- Carries torque from a gearmotor in a dry housing to a track pinion in pool water: 110 rpm both ways, peak 2.4 N m.
- Datum: the gearmotor's front face; distances along the axis.
- Gearmotor shaft: 7.98 across, 16 long, with a 3.2 cross hole at 10.5. It may stand 0.15 off the outer bearing's axis.
- Housing around the shaft: 15.5 bore to 21.4, then a 9.5 throat to 23.6.
- Two 8 mm lip seals: 23.6 to 31.6. They are fitted first, and the shaft slides through.
- Bearing, bore 8: 33.7 to 38.7.
- Pinion: 8 mm bore with flats 6 apart, from 43 to 50, held by an M3 screw.
- 40,000 a year.

A rigid joint would load the bearing whenever the two axes differ. I give the shaft a socket reamed to 8.1, which is 0.12 loose over 11 mm. It can lean by 0.6 degrees, or about 0.3 at the bearing, twice the possible offset.

A 3 mm cross pin carries the torque: 2.4 / 0.008 = 300 N in each shear plane. The socket is 14 across and 15 long, and stays inside the housing's 15.5 bore.

It is turned from 316 stainless, since bearing and pinion are wet. The journal is ground to 7.97, so that it slides through seals and bearing. Retaining compound, wicked in after assembly, then fixes the bearing's inner ring, which would creep on a journal 0.03 loose. At 0.05 m/s the lips can run on the ground steel without hard chrome.

Those lips must survive assembly, so the end tapers at 20 degrees to 6.5 and the flats run out in 30 degree ramps. The flats' long edges pass through both seals too, at the journal's full 7.97, and left sharp they could still cut the lips. I round them to 0.3, which leaves the pinion flats 5.0 wide instead of 5.2. The whole end is then polished, to take the sharpness off the ramps' edges, the flats' edges on the taper and the ends of these rounds as well. The end has a blind M3 thread for the pinion's screw.

The model, in CadQuery:

```python
"""Drive shaft. z = 0 is the socket's mouth, 5 mm out from the gearmotor's front face, and +z runs to the pinion.

POD_END and TIP_X count from the middle of the motor block, GEAR_FACE and SOCKET_Z from POD_END.
"""

from math import radians, tan
import cadquery as cq

LEAD_ANGLE = 20
POD_END = 107.7
CAP_SPIGOT_H = 7.5
PLATE_T = 1.9
GEAR_SHAFT_L = 16
SOCKET_D, SOCKET_L, SOCKET_BORE, SOCKET_GRIP = 14, 15, 8.1, 11
SOCKET_DEPTH, SOCKET_DRILL, SOCKET_DRILL_DEPTH, SOCKET_MOUTH_D = 11.5, 7.8, 12.5, 8.9
CROSS_PIN_D = 3
CROSS_PIN_Z = 5.5
DRIVE_JOURNAL_D = 7.97  # slides through seals and bearing
TIP_X = 148.3
TIP_AF = 6
TIP_L = 7
TIP_END_D, TIP_RAMP = 6.5, 30  # lead-ins for the seals' lips, on the end and behind the flats
TIP_EDGE_R = 0.3  # on the flats' long edges, which pass through the seals; the whole end is polished afterwards
END_TAP = 9
END_DRILL = 11.5
GEAR_FACE = -CAP_SPIGOT_H - PLATE_T
SOCKET_Z = GEAR_FACE + GEAR_SHAFT_L - SOCKET_GRIP
DRIVE_SHAFT_L = TIP_X - POD_END - SOCKET_Z


def rise(run, angle):
    return run * tan(radians(angle))


def turned(points):
    """A profile of (radius, z) points revolved about the z axis."""
    return cq.Workplane("XZ").polyline(points).close().revolve(360, (0, 0), (0, 1))


def end_thread(top):
    """The blind M3 hole in a shaft's end."""
    return turned([(0, top), (1.7, top), (1.5, top - 0.35), (1.5, top - END_TAP), (1.25, top - END_TAP), (1.25, top - END_DRILL), (0, top - END_DRILL - 0.75)])


def drive_shaft_profile():
    r, socket, end = DRIVE_JOURNAL_D / 2, SOCKET_D / 2, TIP_END_D / 2
    return [(socket - 0.4, 0), (socket, 0.4), (socket, SOCKET_L - 0.5), (socket - 0.5, SOCKET_L), (r, SOCKET_L), (r, DRIVE_SHAFT_L - (r - end) / rise(1, LEAD_ANGLE)), (end, DRIVE_SHAFT_L)]


bore, drill, mouth, flat, root = SOCKET_BORE / 2, SOCKET_DRILL / 2, SOCKET_MOUTH_D / 2, TIP_AF / 2, DRIVE_SHAFT_L - TIP_L
socket = [(0, SOCKET_DRILL_DEPTH + rise(drill, 20)), (drill, SOCKET_DRILL_DEPTH), (drill, SOCKET_DEPTH), (bore, SOCKET_DEPTH), (bore, mouth - bore), (mouth, 0)]

shaft = turned([*socket, *drive_shaft_profile(), (0, DRIVE_SHAFT_L)])
for s in (1, -1):
    cut = [(s * flat, DRIVE_SHAFT_L), (s * flat, root), (s * bore, root - (bore - flat) / rise(1, TIP_RAMP)), (s * bore, DRIVE_SHAFT_L)]
    shaft = shaft.cut(cq.Workplane("XZ").polyline(cut).close().extrude(bore, both=True))
shaft = shaft.edges("|Z").filter(lambda e: e.Center().z > root).fillet(TIP_EDGE_R)

cross_pin = cq.Workplane("YZ", origin=(0, 0, CROSS_PIN_Z)).circle(CROSS_PIN_D / 2).extrude(SOCKET_D, both=True)
result = shaft.cut(cross_pin).cut(end_thread(DRIVE_SHAFT_L))
```
